A small circuit board with a lithium cell sits on the outside of a robot's rear plate. Please design its cover, which comes off whenever the cell is changed.

Take the middle between the plate's two M4 threads as datum; they lie at x ±73.5, y 0. The board is 120 × 80, centred at (0, 12), on 10 mm spacers. A cable gland stands at (0, −42), 22 mm across its corners. Leads bow up to 37 mm above the plate. Neighbouring sockets and fittings leave room from x −85 to 85 and y −70 to 64.

The plate is flat and vertical. Nothing loads the cover but knocks and coolant splash. 150 a year.

At 150 a year a mould wouldn't pay, and a folded metal box would put metal close to the cell and leave corners to close. The cover is therefore printed in PA12 powder, open side up, and needs no draft.

Outside it is 134 × 116 × 44 with a 2.5 mm wall, so inside it is 129 × 111 × 41.5. That leaves 4.5 mm beside the board's ends, 3.5 beyond its far edge and 2.5 beyond the gland. The leads have about 4 mm over them.

Two ears, 13 long and 5 thick, carry the M4 holes outside the walls. The screws are reached from the front, and only two have to come out. With the ears it spans 160 mm, inside the room between the sockets. The top edge is rounded by 4 mm against knocks. The inner edge behind it is sharp, so the wall thins to 1.9 mm there, which is still enough for printed PA12.

The rim lies flat on the plate without a gasket, so splash-tightness has to be tested.

The model, in FreeCAD:

```python
"""Battery cover."""

import FreeCAD as App
import Part
from FreeCAD import Vector

CLEARANCE = {3: 3.4, 4: 4.5, 5: 5.5, 6: 6.6, 8: 9, 10: 11, 12: 13.5, 16: 17.5}


def rounded(length, width, height, radius):
    """A block centred on the Z axis, standing on z = 0, with rounded upright edges."""
    block = Part.makeBox(length, width, height, Vector(-length / 2, -width / 2, 0))
    upright = [e for e in block.Edges if abs(e.CenterOfMass.z - height / 2) < 0.01]
    return block.makeFillet(radius, upright)


BATTERY_COVER = (134, 116, 44)
BATTERY_WALL = 2.5
BATTERY_EAR = (13, 20, 5)

(length, width, height), (ear, ear_width, ear_height) = BATTERY_COVER, BATTERY_EAR

cover = rounded(length, width, height, 6)
cover = cover.makeFillet(4, [e for e in cover.Edges if e.CenterOfMass.z > height - 0.01])
cover = cover.fuse(rounded(length + 2 * ear, ear_width, ear_height, 5)).removeSplitter()
cover = cover.cut(rounded(length - 2 * BATTERY_WALL, width - 2 * BATTERY_WALL, height - BATTERY_WALL, 6 - BATTERY_WALL))
for x in (-(length + ear) / 2, (length + ear) / 2):
    cover = cover.cut(Part.makeCylinder(CLEARANCE[4] / 2, ear_height, Vector(x, 0, 0)))

result = cover.removeSplitter()
Part.show(result)
```
